- Part of a push drive into ultra-high vacuum: it carries the rod's guide bush and one end of the bellows that seals the rod.
- Datum: the drive flange's sealing face; distances run into the vacuum.
- Flange: inside its knife edge the face lies 1.2 mm back from the datum, toward the air side. There a 22 mm socket opens, 10.8 mm deep; its floor is 12 mm from the datum. This part sits there for good, leak-tight.
- Rod: 8 mm, on the axis, with 50 mm of travel.
- Guide bush: 12.035 mm outside, 36 mm long, pressed in from the vacuum end; its outer end lies at the datum.
- Bellows: edge-welded steel diaphragms 0.1 mm thick, 20 mm outside. It starts 40 mm from the datum and is welded on by its outer edge.
- Air inside, vacuum outside; port bore 34.9 mm.
- The rod's overhang loads the bush with 0.3 N m.
- Baked at 150 °C; 15 a year.

The difficult joint is the one to a diaphragm 0.1 mm thick. A solid edge would draw the heat away and the foil would burn first. The tip therefore ends in a lip only 0.5 mm thick and 20 mm across, undercut behind to 16 mm, so lip and foil melt together.

Behind the lip the body is 21.95 mm in diameter. It fills the 22 mm socket over its 10.8 mm depth and leaves over 6 mm all round to the port's wall.

The bush's bore is 12 mm and is reamed from the tip, 40 mm deep, to a shoulder at the datum. The bush stops there, 4 mm short of the tip and its weld. Over its 36 mm length, 0.3 N m becomes a side force of about 8 N, which the 5 mm wall does not notice. Past the shoulder a 9 mm bore clears the rod.

Everything is round about one axis, so the nose is turned from 304L bar, which welds to flange and bellows alike.

The model, in CadQuery:

```python
"""Bellows nose. The guide bush lies between its shoulder and the bellows, which is edge-welded to the lip at its tip.
z = 0 is the drive flange's sealing face; the vacuum lies toward -z."""

import cadquery as cq

ROD_D = 8
BUSH_D = 12
BELLOWS = (20, 9, 25)
NOSE_D = 22
NOSE_SOCKET = 12
LIP_T, LIP_ROOT, LIP_RELIEF = 0.5, 16, 1.1  # a lip thin enough to melt together with the bellows' last diaphragm
WELD_LIP = (BELLOWS[0], 0), (BELLOWS[0], LIP_T), (LIP_ROOT, LIP_T), (LIP_ROOT, LIP_T + LIP_RELIEF)
NOSE_L = 40


def turned(*profile):
    """Revolves (diameter, z) corners about z."""
    return (
        cq.Workplane("XZ")
        .polyline([(d / 2, z) for d, z in profile])
        .close()
        .revolve(360, (0, 0), (0, 1))
    )


od, lip = NOSE_D - 0.05, [(d, z - NOSE_L) for d, z in WELD_LIP]

result = turned(
    (BUSH_D, -NOSE_L),
    *lip,
    (od, lip[-1][1]),
    (od, NOSE_SOCKET - 0.4),
    (od - 0.8, NOSE_SOCKET),
    (ROD_D + 1, NOSE_SOCKET),
    (ROD_D + 1, 0),
    (BUSH_D, 0),
)
```
